A single-bearing alternator is driven by thin steel discs bolted to the engine's flywheel. This part joins those discs to the alternator's shaft. Datum: the shoulder on the shaft; distances run toward the engine.

- Shaft seat: 95.08 mm diameter, from the shoulder to 93.4 mm. A key 25 mm wide stands 5 mm out of it, from 12 to 82 mm.
- Discs: a pack 6 mm thick, whose rear face must lie at 94.4 mm. It has eight 17 mm holes on a 160 mm circle. An 8 mm clamp ring, 205 mm across, lies in front. The shaft's own end centres the discs.
- The bolts can only be reached from the engine side.
- The casing around it has a bore of 490 mm.
- Torque 1,840 N m, peak 2,000 N m, at 1,800 rpm. It must never slip or loosen.
- 400 a year.

The joint to the shaft has to hold without play, so I bore the hub to 95 mm and shrink it on with 0.08 mm of interference. With a body of 136 mm that gives about 44 N/mm² of pressure. At a friction of 0.15 over some 91 mm, less the key's slot, it holds roughly 7.9 kN m, almost four times the peak. The key is a second safeguard. Its slot is 5.4 mm deep, which clears the key's top and leaves almost 14 mm of wall at its corners.

The hub is 94.4 mm long, so its face stands 1 mm past the seat and the discs bear on the hub alone. The flange is 200 mm across and 24.4 mm thick. Eight M16 threads go right through it; a 35 mm bolt finds 21 mm of thread behind ring and discs.

I turn it from C45. Bore and disc face are finished in one chucking, because a face out of square would bend the discs at every turn. A 3 mm fillet eases the step from flange to body, and both bore mouths are chamfered for the hot fit.

The part in OpenSCAD (millimetres):

```openscad
// Coupling hub. x runs toward the engine; the shaft's shoulder lies at x = -75.

$fn = 192;
eps = 0.01;

DISC_FLOOR = 25.4;
DISC_T = 1.5;
DISCS = 4;
CLAMP_RING_T = 8;
HUB_X = -75;
HUB_SEAT = 95;
HUB_CIRCLE = 160;
HUB_D = 136;
HUB_FLANGE_D = 200;
HUB_FLANGE_X = -5;
HUB_FILLET = 3;
LEAD_IN = 1;
HUB_FACE = DISC_FLOOR - DISCS * DISC_T;
KEY_W = 25;
KEY_H = 14;
KEY_DEPTH = 9;
KEY_PLAY = 0.4;
BOLT_HOLE_D = 16;
BOLT_HOLE_DEPTH = 40;

// Stands the z axis along x, with x, y along y, z.
module along_x() {
    rotate([90, 0, 90]) children();
}

// Places round the axis, astride the centre lines.
module bolt_circle(z, circle, count) {
    for (n = [0 : count - 1])
        rotate([0, 0, 360 * (n + 0.5) / count])
            translate([circle / 2, 0, z])
                children();
}

function keyway_top(d) = d / 2 + KEY_H - KEY_DEPTH + KEY_PLAY;

module keyway(d, start, end) {
    translate([-KEY_W / 2, 0, start - eps])
        cube([KEY_W, keyway_top(d), end - start + 2 * eps]);
}

// The profile of a bore with a lead-in at each end, as (radius, place along the axis).
function led_in(d, start, end) = [
    [d / 2 + LEAD_IN, start],
    [d / 2, start + LEAD_IN],
    [d / 2, end - LEAD_IN],
    [d / 2 + LEAD_IN, end]
];

r = HUB_D / 2;
flange = HUB_FLANGE_D / 2;

module hub_profile() {
    polygon(concat(
        led_in(HUB_SEAT, HUB_X, HUB_FACE),
        [
            [flange - LEAD_IN, HUB_FACE],
            [flange, HUB_FACE - LEAD_IN],
            [flange, HUB_FLANGE_X + LEAD_IN],
            [flange - LEAD_IN, HUB_FLANGE_X]
        ],
        // fillet between flange and barrel
        [for (i = [0 : 16]) let (a = 90 * i / 16) [
            r + HUB_FILLET * (1 - sin(a)),
            HUB_FLANGE_X - HUB_FILLET * (1 - cos(a))
        ]],
        [
            [r, HUB_X + LEAD_IN],
            [r - LEAD_IN, HUB_X]
        ]
    ));
}

module hub() {
    along_x()
        difference() {
            rotate_extrude() hub_profile();
            keyway(HUB_SEAT, HUB_X, HUB_FACE);
            bolt_circle(DISC_FLOOR + CLAMP_RING_T - BOLT_HOLE_DEPTH, HUB_CIRCLE, 8)
                cylinder(d = BOLT_HOLE_D, h = BOLT_HOLE_DEPTH);
        }
}

hub();
```
